- Feeds oil to the right lift cylinder of a forklift mast. Both ends sit on the same weldment, so nothing moves.
- Datum: middle of the mast's width (x), the cylinder's axis (y, forward positive), the floor (z).
- Lower end: a 3/8 inch flareless fitting pointing up at (398, +24.5); the tube seats at z 398.
- Upper end: the same fitting on a manifold, pointing forward at x 20, z 1045; the tube seats at y −126.
- Cylinder barrel: Ø55 at x 360, y 0, from z 288 to 1945.
- A sensor box stands from x 412 outward, up to z 538.
- The mast's rail fills x 279 to 330 ahead of y −65. A cross plate behind it has its top at z 1025.
- Flow 4 l/min, 180 bar at most.
- Indoor use; 300 a year.

Fittings for 3/8 inch tube fix the outside at 9.525 mm. With a 1.5 mm wall the bore is 6.5 mm, so 4 l/min flows at 2 m/s, and 180 bar stresses the wall with about 18 × 9.525 / (2 × 1.5) = 57 MPa. Mild steel hydraulic tube does that easily.

The pipe leaves the fitting upward, then jogs back by 24.5 mm at 20°. From there it runs beside the barrel, 5.5 mm off it, where a band can hold both together. It also stays 9 mm clear of the sensor box.

At z 1045 it turns back past the rail, crosses behind it with 8 mm to spare and 15 mm above the cross plate, and turns back once more into the manifold.

All five bends have the same 20 mm radius, so one former makes the whole pipe. Straight lengths of more than 25 mm at both ends leave room for nut and ferrule. It is zinc plated.

The model, in build123d:

```python
"""Right lift pipe.

x and z are the brief's; y counts from the truck's rear face, so the cylinder's axis lies at y 1110.
"""

import math
from build123d import *

T25 = 25.4


def polar(radius, angle, z=0, centre=(0, 0)):
    return centre[0] + radius * math.cos(math.radians(angle)), centre[1] + radius * math.sin(math.radians(angle)), z


MID_TIE_Z = 1000
MID_TIE_TOP = MID_TIE_Z + T25
RAM_X = 360
RAM_Y = 1110
PORT_R, PORT_ANGLE, PORT_Z = 45, 33, 392  # the feed elbow stands off the barrel by a spanner's room
PIPE_D, PIPE_WALL, PIPE_R = 9.525, 1.5, 20  # 3/8 inch hydraulic tube, SAE J524
UNION_STUB = 12
UNION_SOCKET = 6.4
MANIFOLD_Y = 958
PIPE_Z = MID_TIE_TOP + 20
JOG_Z = 445
JOG_ANGLE = 20
PIPE_X, PIPE_Y, _ = polar(PORT_R, PORT_ANGLE, 0, (RAM_X, RAM_Y))
PIPE_PATH = [(PIPE_X, PIPE_Y, PORT_Z + UNION_STUB - UNION_SOCKET), (PIPE_X, PIPE_Y, JOG_Z), (PIPE_X, RAM_Y, JOG_Z + (PIPE_Y - RAM_Y) / math.tan(math.radians(JOG_ANGLE))),
             (PIPE_X, RAM_Y, PIPE_Z), (PIPE_X, 1032, PIPE_Z), (20, 1032, PIPE_Z), (20, MANIFOLD_Y + 20 + UNION_STUB - UNION_SOCKET, PIPE_Z)]


def pipe_path(side):
    return [(side * x, y, z) for x, y, z in PIPE_PATH]


side = 1
points = pipe_path(side)
d = PIPE_D
wall = PIPE_WALL
radius = PIPE_R

with BuildPart() as tube:
    with BuildLine() as path:
        corners, start = [Vector(p) for p in points], Vector(points[0])
        for before, corner, after in zip(corners, corners[1:], corners[2:]):
            back, on = (before - corner).normalized(), (after - corner).normalized()
            tangent = radius / math.tan(math.radians(back.get_angle(on) / 2))
            Line(start, corner + back * tangent)
            start = corner + on * tangent
            TangentArc(corner + back * tangent, start, tangent=-back)
        Line(start, corners[-1])
    with BuildSketch(Plane(corners[0], z_dir=corners[1] - corners[0])):
        Circle(d / 2)
        Circle(d / 2 - wall, mode=Mode.SUBTRACT)
    sweep(path=path.line)

result = tube.part
```
